Above a robot's elbow, a Ø70 hose pack slides to and fro as the wrist turns. This part is the bed that carries its holders and a spring retractor. Distances count forward from its rear end.

- Two posts hold it from below, each by two M6 screws from above: at 254 and 544.7, 36 either side of the middle.
- Retractor: 140 wide, four M6 screws at 13 and 544, 62 either side.
- Four hose holders, 132 wide: two M6 screws each at 585, 805, 900 and 995, 56 either side.
- The holders and retractor are screwed on from above, with no access below.
- The hose pulls along the rail with up to 415 N, 59 mm above its underside.
- It may be 1100 long and 180 wide at most.
- 300 a year.

The last holder stands 450 mm ahead of the front post, so the bed has to be stiff as well as flat. A flat 3 mm strip would whip. Folding up both edges to 26 mm raises its second moment from about 350 to 24,000 mm⁴, some seventy times.

The channel is 155 wide outside. Inside the bends that leaves 143 of flat floor, enough for the 140 mm retractor. At 1025 long it ends 30 mm past the last holder's screws.

The hose's pull makes 415 × 0.059 = 24 N m, or 22 MPa at the top of the folded edges, so S235 is ample.

All holes are laser-cut in the flat, before the two bends. Four are plain holes for the posts' screws. Twelve take self-clinching M6 nuts from below, since no spanner reaches there later.

The part in build123d (millimetres):

```python
"""Hose rail. It lies along y with its underside on z = 0 and its mid-length at the origin: the rear end is at y = 512.5, and forward is -y. The constants give places along it from a point 240 ahead of the rear end."""

import math
from functools import cache
from typing import NamedTuple
from build123d import *

UP = Plane.XY
NEAR = Plane.XZ
LEAD = 1  # lead-in chamfer of seats
TAP_DRILL = {3: 2.5, 4: 3.3, 5: 4.2, 6: 5, 8: 6.8, 10: 8.5, 12: 10.2, 16: 14, 20: 17.5}
CLEAR = {3: 3.4, 4: 4.5, 5: 5.5, 6: 6.6, 8: 9, 10: 11, 12: 13.5, 16: 17.5, 20: 22}
CLINCH = {4: (5.4, 7.9, 2), 5: (6.4, 8.7, 2), 6: (8.7, 11, 4)}  # self-clinching nuts: hole, body, height
CENTRE = ((0, 0),)
SUB = Mode.SUBTRACT


def on(face, x=0, y=0, z=0):
    """The plane that looks the way of face and has its origin at x, y, z."""
    return Plane((x, y, z), face.x_dir, face.z_dir)


def grid(xs, ys):
    return tuple((x, y) for x in xs for y in ys)


def moved(spots, dx, dy):
    return tuple((x + dx, y + dy) for x, y in spots)


def path(points):
    """The closed run through points as (start, end, arc). A point may end in "C1" for a chamfer or "R5" for a radius; arc is (middle, centre) or None."""
    nodes = []
    for k, point in enumerate(points):
        here, corner = Vector(point[:2]), point[2] if len(point) > 2 else None
        if not corner:
            nodes.append((here, here, None))
            continue
        back, ahead = ((Vector(points[i % len(points)][:2]) - here).normalized() for i in (k - 1, k + 1))
        size, half = float(corner[1:]), math.acos(back.dot(ahead)) / 2
        reach, inward = size if corner[0] == "C" else size / math.tan(half), (back + ahead).normalized()
        centre = here + inward * (size / math.sin(half))
        nodes.append((here + back * reach, here + ahead * reach, (centre - inward * size, centre) if corner[0] == "R" else None))
    run = []
    for (enter, leave, arc), following in zip(nodes, nodes[1:] + nodes[:1]):
        run += [(enter, leave, arc), (leave, following[0], None)]
    return [piece for piece in run if (piece[1] - piece[0]).length > 1e-6]


def outline(points, plane=Plane.XY):
    with BuildSketch(plane) as sketch:
        with BuildLine():
            for start, end, arc in path(points):
                if arc:
                    ThreePointArc(start, arc[0], end)
                else:
                    Line(start, end)
        make_face()
    return sketch.sketch


def prism(points, z0, z1, plane=UP, mode=Mode.ADD):
    extrude(outline(points, plane.offset(z0)), z1 - z0, dir=plane.z_dir, mode=mode)


def turned(profile, plane=UP, spots=CENTRE, mode=Mode.ADD):
    """A profile of (radius, height) revolved about the plane's normal, once at each spot."""
    with BuildPart() as body:
        revolve(outline(profile, Plane.XZ), Axis.Z)
    add([plane.location * Pos(x, y) * body.part for x, y in spots], mode=mode)


class Holes(NamedTuple):
    """Drilled holes that start on face. With thread, d is the thread's size and thread its depth; ream gives an H7 hole with a lead-in."""
    face: Plane
    spots: tuple
    d: float
    depth: float
    thread: float = 0
    pitch: float = 0
    ream: bool = False

    @property
    def drill(self):
        if self.ream:
            return self.d - (0.3 if self.d <= 13 else 0.5)
        return (self.d - self.pitch if self.pitch else TAP_DRILL[self.d]) if self.thread else self.d


def clear(face, spots, size, depth):
    return Holes(face, spots, CLEAR[size], depth)


def drilled(*patterns):
    for h in patterns:
        r, core = h.d / 2, h.drill / 2
        sized = h.thread or h.ream and h.depth
        step = [(r, -sized), (core, -sized)] if sized else []
        mouth = [(r + LEAD, 0.5), (r + LEAD, 0), (r, -LEAD)] if h.ream else [(r, 0.5)]
        turned([(0, 0.5), *mouth, *step, (core, -h.depth), (0, -h.depth - 0.6 * core)], h.face, h.spots, SUB)


RAIL_PADS = (-40, 250)
HOSE_CLAMP_SPOTS = grid([0], (-56, 56))
SHEET_T, BEND_R = 3, 3


class Folded(NamedTuple):
    """A bent sheet: the middle line of its section in x and z, its width along y, its holes, and its windows as (face, outline)."""
    section: list
    width: float
    holes: list
    windows: tuple = ()


def folded(sheet):
    line, sides = [Vector(p) for p in sheet.section], {}
    ways = [(b - a).normalized() for a, b in zip(line, line[1:])]
    for side in (1, -1):
        sides[side] = []
        for point, before, after in zip(line, ways[:1] + ways, ways + ways[-1:]):
            turn, mean = before.cross(after).Z, (before + after).normalized()
            at = point + Vector(-mean.Y, mean.X) * (side * SHEET_T / 2 / mean.dot(after))
            sides[side].append((at.X, at.Y, f"R{BEND_R + SHEET_T * (turn * side < 0)}" if abs(turn) > 1e-6 else None))
    with BuildPart() as part:
        prism(sides[1] + sides[-1][::-1], -sheet.width / 2, sheet.width / 2, NEAR)
        for face, points in sheet.windows:
            prism(points, -SHEET_T - 0.5, 0.5, face, SUB)
        drilled(*sheet.holes)
    return part.part


def sheet_clear(face, spots, size):
    return clear(face, spots, size, SHEET_T + 0.1)


def sheet_clinched(face, spots, size):
    return Holes(face, spots, CLINCH[size][0], SHEET_T + 0.1)


def across(spots, x):
    """Spots as a sheet sees them whose section lies across the robot's x axis, with its middle at x."""
    return tuple((v, x - u) for u, v in spots)


RAIL_Z, RAIL_PITCH, RAIL_REAR, RAIL_FRONT, RAIL_HALF, RAIL_SIDE = 398, 4, -240, 785, 76, 26
RAIL_MIDDLE = (RAIL_REAR + RAIL_FRONT) / 2
HOSE_COUPLING_X, HOSE_CLAMPS_X = -195, (345, 565, 660, 755)
GUIDE_T = 20
GUIDE_SCREWS_Y = (-62, 62)
SLIDE_REAR = HOSE_COUPLING_X - 18
GUIDE_REAR, GUIDE_FRONT = SLIDE_REAR - GUIDE_T, HOSE_CLAMPS_X[0] - 27
GUIDE_SPOTS = grid((GUIDE_REAR + 6, GUIDE_FRONT - 14), GUIDE_SCREWS_Y)
POST_FOOT = 24
POST_TOP = 48


def post_corner(x):
    """Where the web of the post on the pad at x meets the middle of its top flange."""
    slope = math.radians(RAIL_PITCH)
    return x + POST_FOOT, RAIL_Z + (x + POST_FOOT) * math.tan(slope) - SHEET_T / 2 / math.cos(slope)


def post_top_spots(x):
    """The screws between post and rail, in the rail's frame."""
    return grid([post_corner(x)[0] / math.cos(math.radians(RAIL_PITCH)) + POST_TOP - 18], (-36, 36))


RAIL_POST_SPOTS = [spot for x in RAIL_PADS for spot in post_top_spots(x)]
RAIL_CLAMP_SPOTS = [spot for x in HOSE_CLAMPS_X for spot in moved(HOSE_CLAMP_SPOTS, x, 0)]
RAIL_NUT_SPOTS = [*GUIDE_SPOTS, *RAIL_CLAMP_SPOTS]
HOSE_RAIL = Folded([(-RAIL_HALF, RAIL_SIDE), (-RAIL_HALF, SHEET_T / 2), (RAIL_HALF, SHEET_T / 2), (RAIL_HALF, RAIL_SIDE)], RAIL_FRONT - RAIL_REAR,
                   [sheet_clear(on(UP, z=SHEET_T), across(RAIL_POST_SPOTS, RAIL_MIDDLE), 6), sheet_clinched(on(UP, z=SHEET_T), across(RAIL_NUT_SPOTS, RAIL_MIDDLE), 6)])


@cache
def make_hose_rail():
    return folded(HOSE_RAIL)


result = make_hose_rail()
```
